In a drone's generator set the generator sits on top of the engine, so the engine can't be bolted directly against the cradle above. These parts hold it at a distance, four to an engine.

- The engine's top face has four M8 threads, 10 mm deep, at (±62, ±80) from the shaft.
- The generator rises 92 mm above that face and spins at 132 mm diameter. Keep at least 20 mm of air over it.
- The cradle is 6.35 mm thick, with a 0.61 mm sheet on top and 9 mm holes.
- Engine and generator weigh about 11 kg; landings triple that.
- Vibration at up to 7,000 rpm. The joint mustn't work loose.
- Standard bolt lengths, please.

The yearly need is 320.

A joint that shakes has to be clamped hard, so each post is a plain tube squeezed by one long bolt from the cradle into the engine. The post takes the pressure and the bolt stays stretched.

The length follows from the generator and the bolt. 114 mm leaves 22 mm of air over the generator. With the cradle and the sheet the grip is 121 mm, and a standard M8 x 130 then enters the engine by 9 mm of its 10 mm thread.

I turn the post from 6061 with square ends, 15.9 mm outside and 9.5 mm inside. That gives 127 mm² of section; a bolt load of 12 kN makes 95 MPa, about a third of the alloy's yield. At 101 mm from the shaft, the posts clear the spinning generator by 27 mm. They are tumbled to remove burrs and otherwise left bare.

CAD program (build123d, mm):

```python
"""Engine post."""

from functools import cache
from build123d import *

POST_L = 114
POST_OUT, POST_IN = [(0, 15.875), (POST_L, 15.875)], [(0, 9.525), (POST_L, 9.525)]


def turned(outside, inside=None, axis=Axis.Z):
    """A round piece from two lists of (place along the axis, diameter)."""
    inside = inside or [(outside[0][0], 0), (outside[-1][0], 0)]
    points = [(s, d / 2) for s, d in outside + inside[::-1]]
    with BuildPart(mode=Mode.PRIVATE) as p:
        with BuildSketch(Plane.XY if axis == Axis.X else Plane.ZX):
            Polygon(*points, align=None)
        revolve(axis=axis)
    return p.part


@cache
def make_engine_post():
    return turned(POST_OUT, POST_IN)


result = make_engine_post()
```
